- Carers steer a patient lift by two of these, one on each upright of its lifting carriage.
- Datum: the upright's axis, and the floor with the carriage down. The upright is a vertical steel tube of 40 mm, whose top is at 825.
- A rubber grip with a 21 mm bore goes on the end and takes up 108 mm of straight length. It points forward, away from the patient.
- The hand should be between 800 and 1,100 mm high throughout the carriage's rise of 140 mm.
- An arm lever, 22 mm thick, swings in a plane 53 mm further in; the grip's flange has a radius of 21.
- Load: taken as 300 N, a carer leaning on the middle of the grip.
- Washed daily; 4,000 a year.

One bent tube does this without a joint. The grip's 21 mm bore asks for a 22 mm tube, so that the rubber is stretched and holds. I take 22 x 2 in S355, CNC-bent and powder-coated.

The vertical leg lies against the front of the upright, with its axis 31 mm ahead, and is welded along the straight contact from 730 to 787 mm. No bracket is needed. A single bend of 90 degrees, radius 70, leads to a horizontal end at 857 mm, which rises to 997 with the carriage.

The end reaches 220 mm forward. After the bend that leaves 119 mm straight, enough for the grip's 108. The tube stays in the upright's own plane, so the grip's flange clears the lever by 21 mm.

Leaning on it gives 300 x 137 / 577 = 71 MPa in the vertical leg.

The part in FreeCAD (millimetres):

```python
"""Push handle."""

import math

import FreeCAD as App
import Part
from FreeCAD import Vector

COLUMN_D = 40
HANDLE_D, HANDLE_WALL = 22, 2
HANDLE_X, HANDLE_Z, HANDLE_FOOT, HANDLE_END, HANDLE_R = -(COLUMN_D + HANDLE_D) / 2, 857, 730, -220, 70

foot = Vector(HANDLE_X, 0, HANDLE_FOOT)
bend_start = Vector(HANDLE_X, 0, HANDLE_Z - HANDLE_R)
bend_end = Vector(HANDLE_X - HANDLE_R, 0, HANDLE_Z)
end = Vector(HANDLE_END, 0, HANDLE_Z)

inset = HANDLE_R * (1 - math.cos(math.radians(45)))
bend_middle = Vector(HANDLE_X - inset, 0, HANDLE_Z - inset)

path = Part.Wire([
    Part.LineSegment(foot, bend_start).toShape(),
    Part.Arc(bend_start, bend_middle, bend_end).toShape(),
    Part.LineSegment(bend_end, end).toShape(),
])


def rod(radius):
    """Solid round bar along the path."""
    profile = Part.Wire(Part.makeCircle(radius, foot))
    return path.makePipeShell([profile], True, False)


result = rod(HANDLE_D / 2).cut(rod(HANDLE_D / 2 - HANDLE_WALL))
Part.show(result)
```
